A quadcopter's lid needs a strap along its back that holds it down and ties it to the tail. Measure from the midpoint between the two front screws, which are M3 and 20.8 mm apart across the hull. Two more M3 screws lie on the centreline, 99 and 113.7 mm behind. All four seats are at one level, and the lid lies under the strap as far as the first tail screw. The tail post is 14 mm wide, and an antenna's cap stands from 130 mm on. Someone who lifts the aircraft by its lid pulls up with 11.3 N, at worst midway along the 99 mm span. The part is in full sun. The shop can't cut carbon sheet. Make 150 a year.

All seats lie at one level, so a flat strap is enough, and it can be drilled and routed from sheet in one set-up. I use 2 mm phenolic laminate, because carbon sheet is ruled out.

The strap is 11 mm wide. If the lid gave no help, 11.3 N in the middle of 99 mm would make 280 N mm. Over a section modulus of 7.3 mm³ that is 38 MPa, about half of what a plain paper laminate stands in bending.

At the front it widens to two rounded ears of 4.3 mm radius, which leave 2.6 mm of material round the 3.4 mm holes. The ears run into the strap at 45 degrees with 14 mm blends, so there is no sharp notch where the width changes. It ends at 127 mm, 3 mm short of the antenna.

CAD program (CadQuery, mm):

```python
"""Spine."""

import math
import cadquery as cq

SIDES = (-1, 1)
M3_CLEAR = 3.4
PLATE_T = 2
GOLD_SCREWS = [(s * 10.4, 0) for s in SIDES]
SPINE_SCREWS = [(0, 99), (0, 113.7)]
SPINE_W = 11
SPINE_END = 127
EAR_R = 4.3


def ear_point(angle):
    """A point on the rim of the +x ear."""
    a = math.radians(angle)
    return GOLD_SCREWS[1][0] + EAR_R * math.cos(a), EAR_R * math.sin(a)


x, half = GOLD_SCREWS[1][0], SPINE_W / 2
neck_y = x + EAR_R * math.sqrt(2) - half
mid_x, mid_y = ear_point(-22.5)
top_x, top_y = ear_point(45)

result = (
    cq.Workplane("XY")
    .moveTo(-x, -EAR_R)
    .lineTo(x, -EAR_R)
    .threePointArc((mid_x, mid_y), (top_x, top_y))
    .lineTo(half, neck_y)
    .lineTo(half, SPINE_END)
    .lineTo(-half, SPINE_END)
    .lineTo(-half, neck_y)
    .lineTo(-top_x, top_y)
    .threePointArc((-mid_x, mid_y), (-x, -EAR_R))
    .close()
    .extrude(PLATE_T)
)

result = (
    result.edges("|Z")
    .edges(cq.selectors.BoxSelector((-half - 1, neck_y - 1, -1), (half + 1, neck_y + 1, PLATE_T + 1)))
    .fillet(14)
    .faces(">Y")
    .edges("|Z")
    .fillet(1.5)
)

result = (
    result.faces(">Z")
    .workplane(origin=(0, 0, PLATE_T))
    .pushPoints(GOLD_SCREWS + SPINE_SCREWS)
    .hole(M3_CLEAR)
)
```
